Above the motor of a steering servo turns a gear made of a bell-shaped wheel and this pinion, which carries the wheel and drives the next one. Heights are from the lower bush's face.

- Bushes: 2.00 mm bore, 2.4 mm deep, one at each end; the upper one's face is at 7.55. The gear needs 0.25 mm of end play.
- Bell wheel: hub 2.5 mm thick at the lower end, with a hole that matches the pinion's tooth form, 3.30 mm across the tips.
- Driven wheel: 50 teeth, module 0.3, 25 degrees, shift -0.4, axis 9 mm away, face at 3.8 to 7.2; reduction 5:1.
- Stall: 0.35 N m, 232 N at the teeth, 180 N on the upper bush.
- About 2,000 rpm, in grease.
- 3,000 a year.

With 5:1 against 50 teeth, the pinion has 10 teeth of module 0.3 and a root circle of only 2.49 mm, even with a shift of +0.4. A bore for a 2 mm pin would leave a quarter of a millimetre of wall. So the pinion is solid and turns on its own journals.

These are 1.98 mm across and 2.3 mm long, ground after hardening, with 0.3 mm lead-ins. At stall, 180 N acts about 1.25 mm from the shoulder and bends the upper journal to 180 x 1.25 / 0.76 = about 300 MPa, easy for hardened 16MnCr5.

The toothed body is 7.3 mm long, which leaves the 0.25 mm of end play. Its lower 2.5 mm is turned down to 3.31 mm, so that the tips press into the wheel's hole and centre it. The remaining 4.8 mm of teeth cover the driven wheel's 3.8 to 7.2 mm at both ends of the play.

The model, in build123d:

```python
"""Pinion 2."""

import math
from collections import namedtuple
from build123d import *

COVER_H = 4.4
MIDDLE_H = 20.6
SEAM_Z = COVER_H + MIDDLE_H
LIP_H = 1.4
LEAD_IN, LEAD_IN_ANGLE = 0.3, 30  # on the journals and the turned-down teeth
TAPER = LEAD_IN * math.tan(math.radians(LEAD_IN_ANGLE))
Gear = namedtuple("Gear", "module teeth shift backlash pressure_angle trim", defaults=(0,))
PINION_1 = Gear(0.3, 15, 0.7, 0.02, 20, 0.05)
PINION_2 = Gear(0.3, 10, 0.4, 0.01, 25, 0.1)
PINION_3 = Gear(0.5, 12, 0.5, 0.015, 25, 0.1)
PINION_1_L = 3.4
PINION_3_L = 9.4
STUB_D = {PINION_1: 4.9, PINION_2: 3.3, PINION_3: 6.5}  # each pinion's teeth are turned down to a spline for its wheel
STUB_PRESS = 0.01
BELL_ROOF = 2.5
FACE_GAP = 0.05
END_PLAY = 0.25
JOURNAL_D = 1.98
JOURNAL_L = 2.3
BUSH_PROUD = 0.2
FLANGE_T = 0.4
DECK_Z = 20.9
HOOD_Z = SEAM_Z + LIP_H
GEAR_1_Z = DECK_Z + BUSH_PROUD + FACE_GAP
GEAR_3_Z = OUTPUT_GEAR_Z = GEAR_1_Z + PINION_1_L + FACE_GAP
TRAIN_TOP_Z = GEAR_3_Z + PINION_3_L
UPPER_BUSH_Z = TRAIN_TOP_Z + END_PLAY - 2 * FACE_GAP
CEILING_Z = UPPER_BUSH_Z + BUSH_PROUD
PINION_2_L = CEILING_Z - HOOD_Z - FLANGE_T - END_PLAY
FLIP = Rot(180, 0, 0)
ON_FACE = (Align.CENTER, Align.CENTER, Align.MIN)
UNDER_FACE = (Align.CENTER, Align.CENTER, Align.MAX)


def tip_d(gear):
    return gear.module * (gear.teeth + 2 + 2 * gear.shift - 2 * gear.trim)


def root_d(gear):
    return gear.module * (gear.teeth - 2.5 + 2 * gear.shift)


def half_tooth(gear, r):
    """Half the angle, in radians, that an involute tooth covers at radius r."""
    angle, pitch_r = math.radians(gear.pressure_angle), gear.module * gear.teeth / 2
    thickness = gear.module * (math.pi / 2 + 2 * gear.shift * math.tan(angle)) - gear.backlash
    local = math.acos(min(1, pitch_r * math.cos(angle) / r))
    return thickness / 2 / pitch_r + (math.tan(angle) - angle) - (math.tan(local) - local)


def polar(r, angle):
    return r * math.cos(angle), r * math.sin(angle)


def gear_outline(gear):
    """Involute teeth with round roots, the first of them on +X."""
    tip, root, pitch = tip_d(gear) / 2, root_d(gear) / 2, 2 * math.pi / gear.teeth
    foot = root + 0.3 * gear.module
    radii = [foot + (tip - foot) * k / 4 for k in range(5)]
    up, down = ([polar(r, side * half_tooth(gear, r)) for r in radii] for side in (-1, 1))
    with BuildLine() as tooth:
        Spline(*up)
        ThreePointArc(up[-1], (tip, 0), down[-1])
        Spline(*reversed(down))
        ThreePointArc(down[0], polar(root, pitch / 2), polar(foot, pitch - half_tooth(gear, foot)))
    with BuildSketch() as outline:
        make_face([edge.rotate(Axis.Z, 360 * k / gear.teeth) for k in range(gear.teeth) for edge in tooth.edges()])
    return outline.sketch


def spigot(d, length):
    """A round that goes down from the origin and ends in a lead-in."""
    with BuildPart() as part:
        Cylinder(d / 2, length - LEAD_IN, align=UNDER_FACE)
        with Locations((0, 0, -length)):
            Cone(d / 2 - TAPER, d / 2, LEAD_IN, align=ON_FACE)
    return part.part


def stub_pinion(gear, length, stub_l):
    """A pinion whose lower end is turned down to press into its wheel."""
    with BuildPart() as pinion:
        extrude(gear_outline(gear), length)
        with BuildSketch(Plane.XZ):
            r = (STUB_D[gear] + STUB_PRESS) / 2
            Polygon((r - TAPER, 0), (tip_d(gear), 0), (tip_d(gear), stub_l), (r, stub_l), (r, LEAD_IN), align=None)
        revolve(axis=Axis.Z, mode=Mode.SUBTRACT)
    return pinion.part


teeth, journal = stub_pinion(PINION_2, PINION_2_L, BELL_ROOF), spigot(JOURNAL_D, JOURNAL_L)
with BuildPart() as pinion:
    add([teeth, journal, Pos(0, 0, PINION_2_L) * FLIP * journal])

result = pinion.part
```
